- Lets the light of two white LEDs out through the nose of a small quadcopter, and closes the opening.
- Datum: the nose's outer face, depth measured inward; heights from the opening's floor.
- The opening is in a 1.2 mm wall, 18.1 mm wide at its floor and 18.3 mm at its top. It is open upward until another shell closes it at a height of 4.4 mm.
- The LED board is 23 mm wide, with its front face 3.0 mm deep. The LEDs are near its middle.
- It must not fall out or be pushed in by a fingertip, and should take no assembly time beyond dropping it in.
- Knocks against walls; dry use, 0 to 40 °C.
- 200,000 are needed each year.

Two shells and a board surround this piece, so its shape can hold it without glue or screws. The front is a plate of 17.9 × 4.3 mm, which leaves 0.1 mm in height. It is 1.6 mm thick, a little more than the wall it fills.

Behind it stand two legs, one at each end. They reach 10.2 mm from the middle, about 1 mm past the edge of the opening, and so catch behind the wall. They end 2.9 mm deep, 0.1 mm short of the board, which stops the lens from being pushed in. Between the legs, 14.8 mm stay free for the LEDs.

It is moulded in clear polycarbonate, which takes knocks that would crack acrylic. Plate and legs draw straight out of a two-part mould, parted where the legs begin.

The part in OpenSCAD (millimetres):

```openscad
// Nose lens. Lies on its back: z points forward from the nose's outer face, y up from the middle of the opening's height, 2.2 above its floor.

$fn = 96;

WALL = 1.2;
PLAN = [[-85.2, 11.0, 4], [-86.2, 15.2, 2.5], [-78.2, 27.3, 5], [-57, 29.7, 60], [-37.2, 30.7, 8], [-21, 19.2, 16], [-6, 18.6, 100], [20, 18.6, 60], [35, 19.0, 7], [46.4, 11.0, 4]];
SEAM_Z = 43.0;
LENS_W = 18.0;
LENS_Z = 38.6;
BOARD_T = 0.8;
NOSE_BOARD_X = -81.4;

high = SEAM_Z - LENS_Z - 0.1;
deep = NOSE_BOARD_X - BOARD_T - PLAN[0][0] - 0.1;

module lens() {
    translate([0, 0, -WALL - 0.4])
        linear_extrude(WALL + 0.4)
            square([LENS_W - 0.1, high], center = true);

    for (side = [-1, 1])
        translate([side * (LENS_W - 0.4) / 2, 0, -deep])
            linear_extrude(deep - WALL - 0.15)
                square([2.8, high - 0.4], center = true);
}

lens();
```
